This lid closes a small polypropylene valve housing on a solvent bottle, clamps the filter inside and gives users a female Luer lock to ISO 80369-7 for a vent hose. Take the floor of the housing's socket as zero: the socket is 16.8 mm across up to 1.8 mm, then 18 mm across up to the housing's rim at 3.4 mm. The filter's edge is pressed at zero height, on a band from 12 to 14.6 mm across, and air must reach the whole area inside it. A tag 1.3 mm thick lies on the lid at 5.4 mm and turns on a 6.5 mm eye with keyways 3.8 mm wide and 8.2 mm over both. The Luer mouth is at 13.4 mm, where a hose may pull 5 N sideways. The joint must stay airtight, and 10,000 are made each year.

Polypropylene matches the housing, so the lid can be welded in ultrasonically. A 16.5 mm pilot centres it. Above that the spigot widens to 17.2 mm, and the 0.2 mm a side that overlaps the socket melts. The wider bore above takes the flash.

The spigot's flat end presses the filter's edge. Inside it a chamber 12 mm across and 3.9 mm high spreads the air over the whole open filter.

The flat at 5.4 mm carries the tag, and the 6.3 mm neck leaves its eye 0.2 mm of play. The neck is 8 mm long, so 5 N at the mouth makes 40 N mm at its root. Over a section modulus of 21 mm³ that is 2 MPa.

The Luer taper of 6% starts at 4.3 mm and runs 9.5 mm deep, through into the chamber. A polished pin forms it. Two lugs, 7.8 mm over and 3.4 mm wide, are short lengths of the lock thread. Their ends are cut along the draw of the slides that form them, and they pass the tag's keyways.

CAD program (CadQuery, mm):

```python
"""Valve lid; the socket's floor, zero in the brief, lies here at LID_Z, so all heights are 30.6 more."""

from math import radians, tan
import cadquery as cq

VALVE_DRAFT = 1
VALVE_SLOPE = tan(radians(VALVE_DRAFT))
INSIDE_R = 0.6  # inside corners of mouldings
SOCKET_D, LID_Z = 16.8, 30.6  # takes the lid
PILOT_PLAY, PILOT_H = 0.3, 0.6  # centres the piece for welding
SHEAR = 0.4  # what overlaps the body melts in the ultrasonic weld
CHAMBER_D = 12
LID_CONE_Z, LID_TOP_D, LID_TOP = 33.6, 14, 36
LID_WALL = 1.5
LUER_D, LUER_TOP = 6.3, 44
LUER_MOUTH, LUER_TAPER = 4.3, 0.06
LUG_D, LUG_W, LUG_CREST, LUG_FLANK = 7.8, 3.4, 0.35, 26
LUG_LEAD, LUG_ARC, LUG_SINK = 5, 70, 0.05  # lead, degrees round the neck, and depth of the root in it


def shear_joint(socket_d, z):
    """Section of a spigot's pilot and the ramp up to its weld, in a socket whose floor is at z."""
    pilot_r, shear_r = (socket_d - PILOT_PLAY) / 2, (socket_d + SHEAR) / 2
    return [(pilot_r, z), (pilot_r, z + PILOT_H), (shear_r, z + PILOT_H + shear_r - pilot_r)]


neck_r, chamber_r, ceiling_z = LUER_D / 2, CHAMBER_D / 2, LID_TOP - LID_WALL
root_r, crest_r = neck_r - LUG_SINK, LUG_D / 2
flank_h, rise = (crest_r - root_r) * tan(radians(LUG_FLANK)), LUG_LEAD * LUG_ARC / 360
lug_top = LUER_TOP - rise
lug_z = lug_top - 2 * flank_h - LUG_CREST
# A lug is a short length of the two-start, right-hand lock thread, its ends cut along the slide's draw
helix = cq.Wire.makeHelix(LUG_LEAD, rise, root_r, center=cq.Vector(0, 0, lug_z))
slide = (
    cq.Workplane("XY")
    .rect(2 * LUG_D, LUG_W)
    .extrude(LUER_TOP)
    .rotate((0, 0, 0), (0, 0, 1), LUG_ARC / 2)
)
lug = (
    cq.Workplane("XZ")
    .polyline([(root_r, lug_z), (crest_r, lug_z + flank_h), (crest_r, lug_top - flank_h), (root_r, lug_top)])
    .close()
    .sweep(helix, isFrenet=True)
    .intersect(slide)
)

# Spigot, cone and neck
lid = (
    cq.Workplane("XZ")
    .polyline([
        (0, ceiling_z), (chamber_r - (ceiling_z - LID_Z) * VALVE_SLOPE, ceiling_z), (chamber_r, LID_Z),
        *shear_joint(SOCKET_D, LID_Z), ((SOCKET_D + SHEAR) / 2, LID_CONE_Z),
        (LID_TOP_D / 2, LID_TOP), (neck_r, LID_TOP), (neck_r, LUER_TOP), (0, LUER_TOP),
    ])
    .close()
    .revolve(360, (0, 0), (0, 1))
    .edges(cq.selectors.NearestToPointSelector((0, 0, ceiling_z)))
    .fillet(INSIDE_R)
)
for angle in (-LUG_ARC / 2, 180 - LUG_ARC / 2):
    lid = lid.union(lug.rotate((0, 0, 0), (0, 0, 1), angle))

# Luer socket
socket = (
    cq.Workplane("XZ")
    .polyline([
        (0, ceiling_z), ((LUER_MOUTH - (LUER_TOP - ceiling_z) * LUER_TAPER) / 2, ceiling_z),
        (LUER_MOUTH / 2, LUER_TOP), (0, LUER_TOP),
    ])
    .close()
    .revolve(360, (0, 0), (0, 1))
)

result = lid.cut(socket)
```
